- Job: the lower half of a main bearing's housing in a jaw crusher, carried by a welded frame's side wall.
- Datum: the bearing's centre.
- Bearing: 400 mm outside, 128 mm wide.
- Side wall: S355 plate, 50 mm thick, centred under the bearing; its top edge is 55 mm below the axis.
- Ribs: four 40 mm plates on the wall's outer face are welded under this part, two upright, 70 mm to each side, and two that lean out from the bearing's centre at 35 degrees from plumb.
- Upper half: meets this part on the axis, is 659.8 mm wide and is held by M36 studs 285 mm to each side. It must not shift sideways.
- Inner cover: a collar of 420 × 14 mm, lying 69 to 83 mm from the centre.
- Outer cover: 490 mm across, lies 95 mm from the centre, on eight M16 bolts on a 444 mm circle shared by both halves.
- Load: 0.67 MN down at 250 rpm, or about the same at 45 degrees down and to the rear when a lump sits high.
- 80 needed a year. Outdoors, in rock dust.

A half bore with a cover groove and a thick foot is a casting's shape, and it has to be welded to S355. That means cast steel, sand cast on its side.

The metal under the bore is 140 mm deep, and the seat's mean pressure is 0.67 MN / (400 × 128 mm) = 13 MPa. The body is 150 mm thick, three times the wall. I bevel its edge by 70 mm from both faces, which leaves a 10 mm land in the middle of the wall and a 20 mm groove on each side for the weld. About 1115 mm of that weld carries the load at 15 MPa.

Two ears stand 25 mm above the joint, 660 mm apart. They hold the upper half sideways, so the studs needn't. It has 0.2 mm of play between them, so it is pushed against the rear ear before its nuts are tightened, both when the bore is cut and when the bearing is fitted; the load can then push it no further to the rear. Raised rings bring the width to 190 mm, and only these are faced: the outer cover lies on one, and the other leaves 12 mm of metal behind the inner cover's collar.

Joint, ears, stud holes and bore are cut after welding and stress relief, because the weld's heat would pull a finished bore out of round.

CAD program (FreeCAD, mm):

```python
"""Bearing saddle. The lower half of a frame bearing's housing; the cap sits between its ears. The origin is the bearing's centre."""

import math

import FreeCAD as App
import Part
from FreeCAD import Vector


def sin(angle):
    return math.sin(math.radians(angle))


def cos(angle):
    return math.cos(math.radians(angle))


def tan(angle):
    return math.tan(math.radians(angle))


def swung(point, angle, origin=(0, 0)):
    """A point of a side view that is turned by angle and set at origin."""
    return (origin[0] + point[0] * cos(angle) - point[1] * sin(angle), origin[1] + point[0] * sin(angle) + point[1] * cos(angle))


SIDES = (-1, 1)                             # of the bearing's axis, along x
FRAME_BEARING = (240, 400, 128)             # ISO 15 spherical roller bearing 23148 K
RING_THREAD = 275
HOUSING_W, HOUSING_R, HOUSING_BODY = 190, 245, 150            # over the machined rings; over the cast body
DRAFT, CAST_FILLET = 2, 5                   # on castings from a pattern
SADDLE_HALF, SADDLE_DEPTH, SADDLE_FOOT, SADDLE_EAR = 395, 340, 140, 25
SADDLE_BEVEL = 70                           # on both faces, for a double groove weld to the wall
SADDLE_RIB_ANGLE = 35                       # from plumb; the flanks stand square to the two leaning ribs
CAP_HALF = 330
CAP_STUD_X = 285
STUD_TAP = 68
COVER_BOLT_R = 222
COVER_BOLTS = 8
COVER_TAP = (16, 32)
COLLAR_D, COLLAR_T, COLLAR_PLAY = 420, 14, 0.5                # the inner cover's, in a groove of the split housing
LOCATING_T = 5
PITCH = {8: 1.25, 10: 1, 12: 1.75, 14: 1.5, 16: 2, 20: 2.5, 24: 3, 30: 3.5, 36: 4, 48: 5, RING_THREAD: 4}
X_AXIS, Y_AXIS, Z_AXIS = Vector(1, 0, 0), Vector(0, 1, 0), Vector(0, 0, 1)


def bolt_circle(radius, count=COVER_BOLTS, start=22.5):
    return [swung((radius, 0), start + k * 360 / count) for k in range(count)]


SADDLE_FLANK = [(SADDLE_FOOT, -SADDLE_DEPTH), (SADDLE_HALF, (SADDLE_HALF - SADDLE_FOOT) * tan(SADDLE_RIB_ANGLE) - SADDLE_DEPTH), (SADDLE_HALF, SADDLE_EAR)]
SADDLE_OUTLINE = [*SADDLE_FLANK, *[(-x, z) for x, z in reversed(SADDLE_FLANK)]]
COLLAR_BACK = FRAME_BEARING[2] / 2 + LOCATING_T + COLLAR_T    # from the bearing's middle


def section(points, y=0):
    """A closed outline to revolve or extrude."""
    return Part.Face(Part.makePolygon([Vector(x, y, z) for x, z in [*points, points[0]]]))


def drilled_depth(d, depth):
    """Of the core hole under a blind thread."""
    return depth + 3 * PITCH[d]


def tapped(d, depth, point=118):
    """What drill and tap take out of a blind hole, from z = 0 down."""
    core, floor = (d - PITCH[d]) / 2, drilled_depth(d, depth)
    profile = section([(0, 0), (d / 2, 0), (d / 2, -depth), (core, -depth), (core, -floor), (0, -floor - core * tan(90 - point / 2))])
    return profile.revolve(Vector(), Z_AXIS, 360)


def housing_bore():
    """The bearing's seat, H7, with the inner cover's groove, and on the outer side, +y, the threads for the cover bolts."""
    seat = Part.makeCylinder(FRAME_BEARING[1] / 2, HOUSING_W, Vector(0, -HOUSING_W / 2, 0), Y_AXIS)
    groove = Part.makeCylinder(COLLAR_D / 2 + COLLAR_PLAY, COLLAR_T + COLLAR_PLAY, Vector(0, -COLLAR_BACK, 0), Y_AXIS)
    thread = tapped(*COVER_TAP).rotated(Vector(), X_AXIS, -90)
    threads = [thread.translated(Vector(x, HOUSING_W / 2, z)) for x, z in bolt_circle(COVER_BOLT_R)]
    return seat.multiFuse([groove, *threads])


def housing_rings():
    """The raised rings, one on each side of the body: the outer cover lies on one, the other backs the inner cover's collar."""
    foot, top = HOUSING_BODY / 2, HOUSING_W / 2
    centre = (HOUSING_R + CAST_FILLET * tan(45 - DRAFT / 2), foot + CAST_FILLET)
    start, middle, end = [Vector(*swung((CAST_FILLET, 0), angle, centre), 0) for angle in (270, 225 + DRAFT / 2, 180 + DRAFT)]
    outline = Part.makePolygon([
        end,
        Vector(HOUSING_R - (top - foot) * tan(DRAFT), top, 0),
        Vector(0, top, 0),
        Vector(0, foot - 1, 0),
        Vector(HOUSING_R + CAST_FILLET + 1, foot - 1, 0),
        Vector(HOUSING_R + CAST_FILLET + 1, foot, 0),
        start,
    ])
    profile = Part.Face(Part.Wire([Part.Arc(start, middle, end).toShape(), *outline.Edges]))
    ring = profile.revolve(Vector(), Y_AXIS, 360)
    return [ring, ring.mirror(Vector(), Y_AXIS)]


saddle = section(SADDLE_OUTLINE, -HOUSING_BODY / 2).extrude(Vector(0, HOUSING_BODY, 0))
bevelled = [e for e in saddle.Edges if abs(e.CenterOfMass.y) > 1 and e.CenterOfMass.z < 0]
saddle = saddle.makeChamfer(SADDLE_BEVEL, bevelled)
saddle = saddle.multiFuse(housing_rings()).removeSplitter()
saddle = saddle.cut(Part.makeBox(2 * CAP_HALF, HOUSING_W, 2 * HOUSING_R, Vector(-CAP_HALF, -HOUSING_W / 2, 0)))             # joint and register
saddle = saddle.cut(housing_bore())
for s in SIDES:
    saddle = saddle.cut(tapped(36, STUD_TAP).translated(Vector(s * CAP_STUD_X, 0, 0)))

result = saddle.removeSplitter()
Part.show(result)
```
